- What it is: the upright of a pallet truck's pump handle, which also houses the valve control.
- Datum: the handle's pivot, z up the tube, x to the right, y to the rear.
- Foot plates: one on each side, 50 mm apart, reaching up to z = 156.
- Hand loop, 25 mm tube: meets both sides at z = 538 and crosses above the top end, its underside at z = 791.
- Control lever: 20 mm wide, shank 14 mm high, pivot at x = −10, z = 734. It leaves to the right and swings from 14° below level to 24° above.
- Detent block: held by two 4 mm pins at (−7.5, 773) and (13.2, 765.5).
- Control rod: 4 mm, at x = 0.7, guided at z = 125. A chain is linked to its foot at z = 70 after assembly.
- Load: 400 N by hand at z = 804, forward or back.
- Yearly need: 400.

A drawn box section gives the two flat sides that foot plates and loop need, and room inside for the rod. I take 50 × 25 × 2 mm in S235, sawn to 756 mm so that it ends 1 mm under the loop.

The tube is bent most where the foot plates end: 400 N × (804 − 156) / 2,250 mm³ = 115 MPa. The openings are placed with that in mind. The lever's slot, 20.8 × 39 mm, takes nearly the whole right wall, but it lies inside the loop, which carries the load there. The hatch for linking the chain, 26 × 40 mm in the rear wall, lies between the foot plates.

Lever, detent block and rod guides are all held by 4 mm spring pins through both wide walls, so the tube needs only plain drilled holes for them. The rod runs between two such pins. Slot and hatch are milled with rounded corners, and their edges are broken because hands reach them.

The model, in CadQuery:

```python
"""Tiller tube."""

import math
import cadquery as cq


def sin(a): return math.sin(math.radians(a))


def cos(a): return math.cos(math.radians(a))


def tan(a): return math.tan(math.radians(a))


def polar(r, a): return r * cos(a), r * sin(a)


def turned(p, a): return p[0] * cos(a) - p[1] * sin(a), p[0] * sin(a) + p[1] * cos(a)


SIDES = (-1, 1)
CHAIN_LINK_W = 4
TILLER_Z = 414
TILLER_H = 1230
TUBE_W = 50
TUBE_D = 25
TUBE_T = 2
TUBE_R = 4
TUBE_FOOT = 34
LOOP_D = 25
LOOP_TOP = TILLER_H - TILLER_Z - LOOP_D / 2
CONTROL_X, CONTROL_Z, CONTROL_DROOP, CONTROL_SWING, CONTROL_W, SHANK = -10, 734, 14, 38, 20, 7  # SHANK: half its height
PULL_ARM = 11
PULL_D = CHAIN_LINK_W
PULL_FOOT = 70
PULL_GUIDE_Z = 125
HATCH_W, HATCH_H, HATCH_R = 26, 40, 12  # in the tube's rear wall: the chain is linked to the rod through it
DETENT_L = 22
DETENT_BALL = 8
DETENT_STROKE = 2.5
DETENT_WAY = 70
DETENT_ARM, DETENT_PIN_D, DETENT_IN = 22, 8, 2  # the pin on the lever's tail, and how far it pushes the ball in
DETENT_BLOCK_PINS = 11

CONTROL_SLOT = [CONTROL_Z + (TUBE_W / 2 - CONTROL_X) * tan(a) + way * SHANK / cos(a) for way, a in ((-1, -CONTROL_DROOP), (1, CONTROL_SWING - CONTROL_DROOP))]
TUBE_TOP = LOOP_TOP - LOOP_D / 2 - 1


def on_lever(arm, angle):
    """(x, z) in the tiller's tube of a point on the control lever, when that is pulled up so far."""
    x, z = polar(arm, angle - CONTROL_DROOP)
    return CONTROL_X + x, CONTROL_Z + z


def on_detent(reach, across=0):
    """(x, z) in the tiller's tube of a point that far from the lever's pivot along the ball plunger's axis."""
    x, z = turned((reach, across), DETENT_WAY)
    return CONTROL_X + x, CONTROL_Z + z


BALL_FREE = DETENT_ARM + (DETENT_PIN_D + DETENT_BALL) / 2 - DETENT_IN
DETENT_FACE = BALL_FREE - DETENT_BALL / 2 + DETENT_STROKE
DETENT_MIDDLE = DETENT_FACE + DETENT_L / 2
PULL_X, PULL_Z = on_lever(PULL_ARM, 0)
PULL_GUIDES = [(PULL_X + side * (PULL_D + 0.2), PULL_GUIDE_Z) for side in SIDES]  # the rod runs between two spring pins
TUBE_PINS = [(CONTROL_X, CONTROL_Z), *PULL_GUIDES, *[on_detent(DETENT_MIDDLE, side * DETENT_BLOCK_PINS) for side in SIDES]]
HATCH_Z = PULL_FOOT + 2


def make_tiller_tube():
    """Its origin lies in the tube's middle, level with the pivot."""
    length = TUBE_TOP - TUBE_FOOT
    bore = (
        cq.Workplane("XY", origin=(0, 0, TUBE_FOOT))
        .box(TUBE_W - 2 * TUBE_T, TUBE_D - 2 * TUBE_T, length, centered=(True, True, False))
        .edges("|Z").fillet(TUBE_R - TUBE_T)
    )
    control_slot = (
        cq.Workplane("XY", origin=(TUBE_W / 2 - 3, 0, sum(CONTROL_SLOT) / 2))
        .box(6, CONTROL_W + 0.8, CONTROL_SLOT[1] - CONTROL_SLOT[0])
        .edges("|X").fillet(1.5)
    )
    pins = cq.Workplane("XZ").pushPoints(TUBE_PINS).circle(4 / 2).extrude(TUBE_D, both=True)
    hatch = (
        cq.Workplane("XY", origin=(0, TUBE_D / 2, HATCH_Z))
        .box(HATCH_W, TUBE_D, HATCH_H)
        .edges("|Y").fillet(HATCH_R)
    )
    return (
        cq.Workplane("XY", origin=(0, 0, TUBE_FOOT))
        .box(TUBE_W, TUBE_D, length, centered=(True, True, False))
        .edges("|Z").fillet(TUBE_R)
        .cut(bore)
        .cut(control_slot)
        .cut(pins)
        .cut(hatch)
    )


result = make_tiller_tube()
```
